- Holds the hip and knee servos of a walking robot's leg as one rigid thigh.
- Datum: hip pitch axis, running across. The knee axis is parallel to it, 59 mm straight below.
- Both servos are 20 mm wide and 40.5 mm across the leg, and reach 30 mm from shaft to tail. The hip servo's tail points down, leaning 22° forward; the knee servo's points up, leaning 42° forward.
- Screws on each drive face, measured from the shaft toward the tail: 20 mm (7 mm to either side) and 27 mm. On each idler face: 12.5 and 27.5 mm, 7.5 mm to either side.
- Drive faces look outward on both legs. One shape for left and right is wanted.
- Yokes turn round both shafts, outside the cases, so the shaft ends must stay free.
- The knee stalls at 1.7 N m. Standing on one leg adds 0.6 N m sideways.
- Indoor use, painted, 2,000 a year.

The two tails meet at an angle, and both cases stay behind one plane in front. A single flat web can therefore close the front, with a cheek on each side: a U with two bends, laser-cut from 1 mm aluminium 5052-H32.

The cheeks are 40.9 mm apart inside, 0.2 mm clear of each servo face. They start 17 mm from the hip axis and end 47.5 mm below it, so both shafts are free. The web passes 0.5 mm in front of the hip servo and 1.3 mm in front of the knee servo's nearest corner.

The sideways moment becomes a couple between the cheeks of 0.6 / 0.042 = 14 N, which is small.

Both cheeks carry the holes for both kinds of servo face, nine in each, so one piece fits either leg. The hole nearest the fold has its edge only 0.9 mm from where the bend begins and would be pulled out of shape. The holes beside the bends are therefore drilled in a jig after folding.

The model, in CadQuery:

```python
"""Thigh bracket."""

import math
import cadquery as cq

SHEET = 1
BEND_R = 1
FOLD = BEND_R + SHEET  # from the outside of a square bend to where the flat begins
CORNER_R = 1
M2_CLEAR = 2.2
SERVO_W = 20
SERVO_H = 40.5
FACE = SERVO_H / 2
HORN_R = 7
MOUNT, SQUARE = 20, 7.5  # centre of the mounting holes; half the side of their square on the idler face
DRIVE_FAR = (MOUNT + HORN_R, 0)
DRIVE_SCREWS = [(MOUNT, HORN_R), (MOUNT, -HORN_R), DRIVE_FAR]
IDLER_FAR = [(MOUNT + SQUARE, SQUARE), (MOUNT + SQUARE, -SQUARE)]
BRACKET_W = 23
EDGE = BRACKET_W / 2
PLAY = 0.2  # on each side of a servo, for paint and bending; the bracket's screws draw it shut
FORK = FACE + PLAY
THIGH, HIP_SERVO_LEAN, KNEE_SERVO_LEAN = 59, 22, 42
THIGH_TOP, THIGH_END = 17, 47.5


def knee_spot(x, y):
    """A point of the knee servo's face, seen in the hip servo's frame; y is forward in both."""
    hip, knee = math.radians(HIP_SERVO_LEAN), math.radians(KNEE_SERVO_LEAN)
    down, forward = THIGH - x * math.cos(knee) + y * math.sin(knee), x * math.sin(knee) + y * math.cos(knee)
    return down * math.cos(hip) + forward * math.sin(hip), forward * math.cos(hip) - down * math.sin(hip)


KNEE_DRIVE_SCREWS = [DRIVE_FAR, (MOUNT, -HORN_R)]


def make_thigh_bracket():
    """In the hip servo's frame: the origin on the hip axis, midway between the cheeks; x toward that servo's tail, 22 degrees forward of straight down; y forward; z across.

    Both cheeks carry the holes of both servo faces, so one piece fits either leg.
    """
    lean, back, front = math.radians(HIP_SERVO_LEAN), -SERVO_W / 2, EDGE - FOLD
    end = lambda y: (THIGH_END + y * math.sin(lean)) / math.cos(lean)
    spots = DRIVE_SCREWS + IDLER_FAR + [knee_spot(*p) for p in KNEE_DRIVE_SCREWS + IDLER_FAR]
    screws = (
        cq.Workplane("XY", origin=(0, 0, FORK - SHEET))
        .pushPoints(spots)
        .circle(M2_CLEAR / 2)
        .extrude(3 * SHEET)
    )
    cheek = (
        cq.Workplane("XY", origin=(0, 0, FORK))
        .polyline([(THIGH_TOP, back), (end(back), back), (end(front), front), (THIGH_TOP, front)])
        .close()
        .extrude(SHEET)
        .edges("|Z and <Y")
        .fillet(2 * CORNER_R)
        .cut(screws)
    )

    # the front flat with the bend on each side of it
    z = FORK - BEND_R
    inner, outer = BEND_R * math.sqrt(0.5), FOLD * math.sqrt(0.5)
    web = (
        cq.Workplane("YZ", origin=(THIGH_TOP, 0, 0))
        .moveTo(front, FORK)
        .threePointArc((front + inner, z + inner), (front + BEND_R, z))
        .lineTo(front + BEND_R, -z)
        .threePointArc((front + inner, -z - inner), (front, -FORK))
        .lineTo(front, -FORK - SHEET)
        .threePointArc((front + outer, -z - outer), (EDGE, -z))
        .lineTo(EDGE, z)
        .threePointArc((front + outer, z + outer), (front, FORK + SHEET))
        .close()
        .extrude(end(front) - THIGH_TOP)
    )
    return web.union(cheek).union(cheek.mirror("XY"))


result = make_thigh_bracket()
```
